Design the stiffener for the plastic thigh shell of a wearable leg support. The shell is bolted to a strut on the inner side of the thigh and reaches round behind it.

Datum: x from the strut's flat face toward the limb, y backward from the strut's centreline, z up from the knee axis.

- Shell: 4.5 mm wall at its root, 14 GPa. Its limb side is flat along the 45 mm strut, turns 18 degrees toward the limb, then follows an 82 mm radius behind the thigh.
- The part lies on the shell's limb side, between shell and strut. There it closes the channel of a sliding bar. Below z = 143 another 2 mm plate closes the channel, and carries the bar's lock button.
- M4 screws at y = ±16.5, z = 155, 196 and 224; one M3 at y = 0, z = 224.
- The pad lies over this part and over a 2 mm tape panel on the shell. The panel starts at x = 52, and covers the shell above z = 270.
- Load: 333 N backward at x = 75.
- Indoor use, sweat. 300 a year.

333 N at 75 mm bends the shell's root with 25 N m and stretches its limb side, so metal works hardest there.

The liner is 2 mm of 7075-T6, the thickness of the tape panel, so the pad lies on one level. Bonded to the 4.5 mm wall it gives about 615 GPa mm³ of bending stiffness per millimetre of width, against 106 for the wall alone: nearly six times.

It is laser-cut flat with its screw holes, then rolled to the shell's curve, which bends one way only. Anodising protects it from sweat and gives the epoxy a sound face.

The plate runs from the strut to x = 51 and up to z = 268, just short of the panel on both edges. Its far end therefore lies under the pad. Along the strut its flat face closes the bar's channel. The six 4.3 mm holes let the shell's screws clamp it to the strut, so its hold on the strut does not depend on the bond. The stiffness beyond the strut does: if the bond fails, plate and wall bend separately, with about 154 GPa mm³ together, a quarter of the bonded figure.

CAD program (FreeCAD, mm):

```python
"""Left thigh liner. Here x = 0 is the bar's mid-plane, 3.2 mm from the strut's flat face toward the limb; y and z are the brief's."""

import math
import FreeCAD as App
import Part
from FreeCAD import Vector

CLEAR = {3: 3.4, 4: 4.5, 8: 9}
BAR_T = 6
BAR_PLAY = 0.4
STRUT_W = 45
COVER_FACE = -13
STRUT_HALF = STRUT_W / 2
LID = -(BAR_T + BAR_PLAY) / 2  # the strut's flat face
SCREW_Y = 16.5
THIGH_TOP = 238
SHIN_L = 330
TAB_W = 28
TAB_Z = THIGH_TOP - TAB_W / 2
SLEEVE_BORE = 4.3
THIGH_SHELL_SCREWS = [(y, z) for z in (155, 196, TAB_Z) for y in (-SCREW_Y, SCREW_Y)]
THIGH_ROOT_SCREW = (0, TAB_Z)
LINER_T = 2
RIM_DRAFT = 2
THIGH_R = 80
THIGH_START = (LID, -STRUT_HALF, 90)
THIGH_COURSE = [STRUT_W, (18, -18), 17.5, (THIGH_R, -98), (20, 20), 18]
THIGH_RIM = [(-18, 99, 0), (58, 137, 200), (126, 174, 60), (150, 246, 20), (150, 278, 0), (114, 278, 6), (114, 346, 24), (30, 346, 24), (20, 236.5, 18), (-18, 236.5, 0)]  # x, z, corner radius
THIGH_LINER_END = [(-18, 80, 0), (48, 80, 0), (48, 268, 18), (-18, 268, 0)]  # x, z, corner radius
THIGH_ROOT, ROOT_CORNER_R = (143, 233.5), 2

XZ = App.Rotation(Vector(1, 0, 0), 90)  # u along x, v along z
YZ = App.Rotation(Vector(1, 1, 1), 120)  # u along y, v along z


def corner_frames(corners):
    """Each corner's point, the directions back and on from it, and half the angle between them."""
    points = [Vector(c[0], c[1], 0) for c in corners]
    frames = []
    for k, point in enumerate(points):
        back = (points[k - 1] - point).normalize()
        on = (points[(k + 1) % len(points)] - point).normalize()
        frames.append((point, back, on, math.acos(back.dot(on)) / 2))
    return frames


def outline(corners, base, rotation):
    """A closed wire through corners (u, v, radius), placed at base."""
    runs = []
    for (point, back, on, half), corner in zip(corner_frames(corners), corners):
        radius = corner[2]
        if radius:
            reach = radius / math.tan(half)
            middle = point + (back + on).normalize() * (radius * (1 / math.sin(half) - 1))
            runs.append([point + back * reach, middle, point + on * reach])
        else:
            runs.append([point])
    edges = []
    for run, following in zip(runs, runs[1:] + runs[:1]):
        if len(run) == 3:
            edges.append(Part.Arc(*run).toShape())
        if (following[0] - run[-1]).Length > 1e-6:
            edges.append(Part.LineSegment(run[-1], following[0]).toShape())
    wire = Part.Wire(edges)
    wire.Placement = App.Placement(base, rotation)
    return wire


def inset(corners, distance):
    """The corners of a counterclockwise outline moved inward by distance."""
    moved = []
    for (point, back, on, half), corner in zip(corner_frames(corners), corners):
        shift = math.copysign(distance, on.cross(back).z)  # outward corners lose radius, inward ones gain it
        point = point + (back + on).normalize() * (shift / math.sin(half))
        moved.append((point.x, point.y, corner[2] - shift if corner[2] else 0))
    return moved


def course_edges(course, start):
    """The edges of a course of straight lengths and bends (radius, angle)."""
    point, heading = Vector(start[0], start[1], 0), start[2]
    edges = []
    for step in course:
        ahead = App.Rotation(Vector(0, 0, 1), heading).multVec(Vector(1, 0, 0))
        if isinstance(step, tuple):
            radius, angle = step
            left = Vector(-ahead.y, ahead.x, 0)
            centre = point + left * math.copysign(radius, angle)
            arm = point - centre
            middle = centre + App.Rotation(Vector(0, 0, 1), angle / 2).multVec(arm)
            last = centre + App.Rotation(Vector(0, 0, 1), angle).multVec(arm)
            edges.append(Part.Arc(point, middle, last).toShape())
            heading += angle
        else:
            last = point + ahead * step
            edges.append(Part.LineSegment(point, last).toShape())
        point = last
    return edges


def thigh_bounds(axis):
    """The room within the thigh shell's rim."""
    back = axis.y + THIGH_R + 20
    front = -(STRUT_HALF + 1)
    draft = (back - front) * math.tan(math.radians(RIM_DRAFT))
    bounds = Part.makeLoft([
        outline(THIGH_RIM, Vector(0, back, 0), XZ),
        outline(inset(THIGH_RIM, draft), Vector(0, front, 0), XZ),
    ], True, True)
    # the root ends above the button
    root = [(-STRUT_W, 0, 0), (STRUT_HALF + 0.5, 0, 0), (STRUT_HALF + 0.5, THIGH_ROOT[0] + 1, ROOT_CORNER_R), (-STRUT_W, THIGH_ROOT[0] + 3, 0)]
    button = Part.Face(outline(root, Vector(COVER_FACE, 0, 0), YZ)).extrude(Vector(-2 * COVER_FACE, 0, 0))
    return bounds.cut(button)


def thigh_liner_faces():
    """A liner's side toward the limb: it follows the shell's rim as far as the outline end."""
    edges = course_edges(THIGH_COURSE[:4], THIGH_START)
    end = Part.Face(outline(THIGH_LINER_END, Vector(0, -2 * THIGH_R, 0), XZ)).extrude(Vector(0, 4 * THIGH_R, 0))
    reach = end.common(thigh_bounds(edges[-1].Curve.Center))
    return [face for edge in edges for face in edge.extrude(Vector(0, 0, SHIN_L)).common(reach).Faces]


def thicken(face, depth, toward):
    """A solid of even depth on the side of face that looks toward a direction."""
    normal = face.normalAt(*face.Surface.parameter(face.CenterOfMass))
    if normal.dot(toward) < 0:
        depth = -depth
    if isinstance(face.Surface, Part.Plane):
        return face.extrude(normal * depth)
    return face.makeOffsetShape(depth, 1e-5, fill=True)


faces = thigh_liner_faces()
way = 1
screws = THIGH_SHELL_SCREWS
cover_screw = THIGH_ROOT_SCREW

pieces = [thicken(face, LINER_T, Vector(-0.5, way, 0)) for face in faces]
plate = pieces[0].multiFuse(pieces[1:]).removeSplitter()

holes = []
for diameter, spots in ((SLEEVE_BORE, screws), (CLEAR[3], [cover_screw])):
    for y, z in spots:
        holes.append(Part.makeCylinder(diameter / 2, LINER_T, Vector(LID - LINER_T, y, z), Vector(1, 0, 0)))

result = plate.cut(holes)
Part.show(result)
```
